With gloved fingers, users of a benchtop syringe pump lift a sprung clamp by this knob, against up to 10 N, and swing it over the syringe. It screws onto an upright M5 post that stands 7.7 mm above the clamp's flat arm, and its lower face locks that arm, 22 mm wide, against a nut underneath. Up to 30 mm of height is free above the arm. The knob is handled many times a day and wiped with ethanol; 1,500 a year are needed.

Fingers have to pull up as well as turn, so the knob is a head on a neck. The head is 15 mm across and 11 high, the neck 10 mm. The head's lower face thus gives 2.5 mm of ledge all round to lift 10 N by. The neck's corners are rounded 1 mm, which makes it easy to wipe.

Forty-eight straight grooves, 0.2 mm deep, give a wet glove some hold for locking. The foot is 13 mm across, to spread the grip on the arm while staying within its width.

The M5 thread is 10 mm deep, so the post's 7.7 mm enters fully and the foot bears on the arm before the post reaches the end.

The whole knob is 19.2 mm high, turned from 303 stainless bar, which needs no coating that hands could wear off.

The model, in build123d:

```python
"""Clamp knob."""

from build123d import *

POST_D = 5
KNOB_FOOT, KNOB_NECK, KNOB_HEAD, KNOB_THREAD = (13, 5.5), (10, 2.7), (15, 11), 10
KNOB_RIBS = 48
KNURL = 0.2
KNOB_COVE = 1
PITCH = {2.5: 0.45, 3: 0.5, 4: 0.7, 5: 0.8}
TAP_DRILL = {3: 2.5, 4: 3.3, 5: 4.2}
DRILL_POINT = 0.3  # a 118 degree point, as a part of the diameter


def turned(*points):
    """The solid of a half section (r, z) about Z."""
    with BuildPart() as solid:
        with BuildSketch(Plane.XZ):
            Polygon(*points, align=None)
        revolve(axis=Axis.Z)
    return solid.part


def tapped(d, depth, mouth=0.3):
    """The room of a blind tapped hole that runs down from z = 0; the drill goes three pitches further."""
    r, core, end = d / 2, TAP_DRILL[d] / 2, depth + 3 * PITCH[d]
    lip = [(r + mouth, 0), (r, -mouth)] if mouth else [(r, 0)]
    return turned((0, 0), *lip, (r, -depth), (core, -depth), (core, -end), (0, -end - DRILL_POINT * 2 * core))


def facing(x, y, z, normal):
    return Plane((x, y, z), z_dir=normal).location


def knurl(d, count, z0, z1):
    """The grooves of a straight knurl."""
    with BuildPart() as grooves:
        with BuildSketch(Plane.XY.offset(z0)):
            with PolarLocations(d / 2, count):
                Polygon((-KNURL, 0), (KNURL, -2.4 * KNURL), (KNURL, 2.4 * KNURL), align=None)
        extrude(amount=z1 - z0)
    return grooves.part


def knob_profile():
    """The knob's half section (r, z) from the face that bears on the arm."""
    foot, neck, head = KNOB_FOOT[0] / 2, KNOB_NECK[0] / 2, KNOB_HEAD[0] / 2
    waist = KNOB_FOOT[1] + KNOB_NECK[1]
    top = waist + KNOB_HEAD[1]
    return [(foot - 0.3, 0), (foot, 0.3), (foot, KNOB_FOOT[1] - 0.3), (neck, KNOB_FOOT[1] + 0.6), (neck, waist), (head - 0.5, waist), (head, waist + 0.5), (head, top - 0.5), (head - 0.5, top)]


top = knob_profile()[-1][1]
with BuildPart() as knob:
    with BuildSketch(Plane.XZ) as section:
        Polygon((0, 0), *knob_profile(), (0, top), align=None)
        fillet(section.vertices().group_by(Axis.X)[1], KNOB_COVE)
    revolve(axis=Axis.Z)
    add(knurl(KNOB_HEAD[0], KNOB_RIBS, top - KNOB_HEAD[1], top), mode=Mode.SUBTRACT)
    with Locations(facing(0, 0, 0, (0, 0, -1))):
        add(tapped(POST_D, KNOB_THREAD), mode=Mode.SUBTRACT)

result = knob.part
```
